Each spray lance stands on a block that rocks 35 degrees each way, 30 times a minute, on two hollow pivots, which also pass the liquid at 40 bar. From the block's face outward, a pivot meets a polymer bush of 20 mm bore that lies between 0.5 and 4.5 mm, and beyond it the union nut of a hose, M14 × 1.5 with a 60 degree cone; on the inside the block has an M14 × 1.5 port, 12.5 mm deep. A stalled drive can press on one pivot with 1 kN. Spray chemicals wet it all day, and 1,200 are used a year.

Pivot and pipe fitting become one piece: a double nipple with a journal in the middle. Brass C360 resists the spray, runs well in a polymer bush and cuts fast, which counts at 1,200 a year. It is turned from 22 mm hexagon bar, and 8 mm of the hexagon stay for the spanner.

The journal is 19.7 mm across and 6 mm long, so it passes the bush with 1.5 mm to spare before the hexagon. The play of 0.3 mm lets the pivots still turn freely when the fixed feet that hold the bushes are slightly out of line. With 1 kN on 20 × 4 mm the bush sees 12.5 MPa, and only in a stall.

Both threaded ends are 11 mm long, with a relief at the root, so that the inner shoulder seats on the block. There the wall round the 6 mm bore is 2.9 mm, and 40 bar gives about 7 MPa. The outer end is bored to the hose's cone.

The model, in CadQuery:

```python
"""Trunnion. A double nipple: one end is sealed into the block, its journal turns in the bush, and a hose's union screws onto the other."""

import math
import cadquery as cq

union = 14
nipple_length = 11
lance_bush = (20, 28)
journal_play = 0.3

trunnion_hex, trunnion_across, trunnion_relief, trunnion_journal = (6, 14), 22, 2.5, (lance_bush[0] - journal_play) / 2
trunnion_end, trunnion_bore, trunnion_cone = trunnion_hex[1] + nipple_length, 6, 10


def nipple_profile(root, way):
    """Corners of an M14 x 1.5 thread, from its tip to the relief at its root."""
    r, under = union / 2, union / 2 - 1.1
    return [(r - 1, root + way * nipple_length), (r, root + way * (nipple_length - 1)), (r, root + way * trunnion_relief), (under, root + way * trunnion_relief), (under, root)]


hexagon = (
    cq.Workplane("XY", origin=(0, 0, trunnion_hex[0]))
    .polygon(6, trunnion_across / math.cos(math.radians(30)))
    .extrude(trunnion_hex[1] - trunnion_hex[0])
)

profile = [
    (0, -nipple_length),
    *nipple_profile(0, -1),
    (trunnion_journal - 0.5, 0),
    (trunnion_journal, 0.5),
    (trunnion_journal, trunnion_hex[0]),
    *nipple_profile(trunnion_hex[1], 1)[::-1],
    (0, trunnion_end),
]

trunnion = (
    cq.Workplane("XZ")
    .polyline(profile)
    .close()
    .revolve(360, (0, 0), (0, 1))
    .union(hexagon)
    .faces(">Z")
    .workplane(origin=(0, 0, trunnion_end))
    .cskHole(trunnion_bore, trunnion_cone, 60)
)

result = trunnion
```
